A glass laser tube, 55 mm across and weighing 1.1 kg, stands upright in front of a flat aluminium bar. Two of your parts hold it, one low and one high, so we need 240 a year. Each must let a fitter shift the tube 2 mm towards or away from the bar, and 2 mm sideways, to line up the beam.

Take the tube's axis as datum. The tube wears a band of silicone tape there, 20 mm wide and 2 mm thick. The bar's face is 60 mm wide and lies 50 mm behind. It has two 6.6 mm holes, 18 mm to each side, and on the centre line two M6 threads, one above the other 12 mm apart, for jacking screws. A separate cap closes round the front half of the tube; its two 4.5 mm holes lie 34.5 mm to each side. Each part carries about 6 N along the tube, plus the jolts of wheeling.

This is a half-round seat that floats in front of the bar. The back face lies 46.5 mm behind the tube's axis, which leaves a 3.5 mm gap to the bar at mid-setting. The jacking screws push on that plain face to set the distance. Two M5 threads, 18 mm to each side, take screws through the bar's oversize holes; tightened against each other, they rock the seat and move the tube sideways.

That gap lets the seat give both shifts in full at once. Moving the tube 2 mm sideways swings the back face 1.3 mm nearer the bar at the bar's edge (30 x 2/46.5). With the tube 2 mm towards the bar, 1.5 mm of gap is left for it. A 2 mm gap would be used up there, and the seat couldn't rock at all. The jacking screws are 16 mm long, so they still fill the threads of the 10 mm thick bar at the widest gap, 5.5 mm.

I mill it from 6061 aluminium, because the threads are reset at every tube change and plastic would wear. The seat is 59 mm across: the 55 mm tube plus 2 mm of tape all round. The 20 mm height matches the tape.

The front face stops 0.5 mm short of the axis, so the cap can squeeze the tape before the two parts meet. M4 threads 14 mm deep take the cap's screws. The seat leaves 3 mm of wall inside those threads, and the 80 mm width leaves 3.5 mm outside them.

The part in build123d (millimetres):

```python
"""Tube saddle. Its jack screws move the tube 2 mm to and fro; its two fixing screws, set against each other, rock it 2 mm to either side at any setting."""

from build123d import *

PITCH = {2: 0.4, 2.5: 0.45, 3: 0.5, 4: 0.7, 5: 0.8, 6: 1, 8: 1.25, 12: 1.75}
SPINE_Y = 50
SPINE_HOLES = 36
LASER_D = 55
PAD_T = 2
CLAMP_W = 80
CLAMP_T = 20
CLAMP_HOLES = 69
CLAMP_GAP = 0.5
SADDLE_LIFT = 3.5       # gap to the bar: 2 for the shift towards it, and 1.3 for the rocking
HIGH = (Align.CENTER, Align.CENTER, Align.MAX)
CUT = Mode.SUBTRACT
RIGHT = (1, 0, 0)
BACK = (0, 1, 0)
FRONT = (0, -1, 0)


def facing(point, way):
    """A place whose z points out of a face."""
    way = Vector(way).normalized()
    return Plane(point, Vector(RIGHT) - way * way.X if abs(way.X) < 0.99 else Vector(BACK) - way * way.Y, way).location


def slab(xs, ys, zs, mode=Mode.ADD):
    """A box between two values on each axis."""
    with Locations([(sum(xs) / 2, sum(ys) / 2, sum(zs) / 2)]):
        return Box(*(abs(b - a) for a, b in (xs, ys, zs)), mode=mode)


def drill(d, depth, lead_in=0):
    """A hole down from the current places."""
    Cylinder(d / 2, depth, align=HIGH, mode=CUT)
    if lead_in:
        Cone(d / 2, d / 2 + lead_in, lead_in, align=HIGH, mode=CUT)


def tap(d, depth, pitch=None):
    """A blind thread, with the core hole under it."""
    pitch = pitch or PITCH[d]
    drill(d, depth)
    drill(d - pitch, depth + 2 * pitch)


with BuildPart() as saddle:
    slab((-CLAMP_W / 2, CLAMP_W / 2), (CLAMP_GAP, SPINE_Y - SADDLE_LIFT), (-CLAMP_T / 2, CLAMP_T / 2))
    Cylinder(LASER_D / 2 + PAD_T, CLAMP_T, mode=CUT)
    with Locations([facing((i * CLAMP_HOLES / 2, CLAMP_GAP, 0), FRONT) for i in (-1, 1)]):
        tap(4, 14)
    with Locations([facing((i * SPINE_HOLES / 2, SPINE_Y - SADDLE_LIFT, 0), BACK) for i in (-1, 1)]):
        tap(5, 17)

result = saddle.part
```
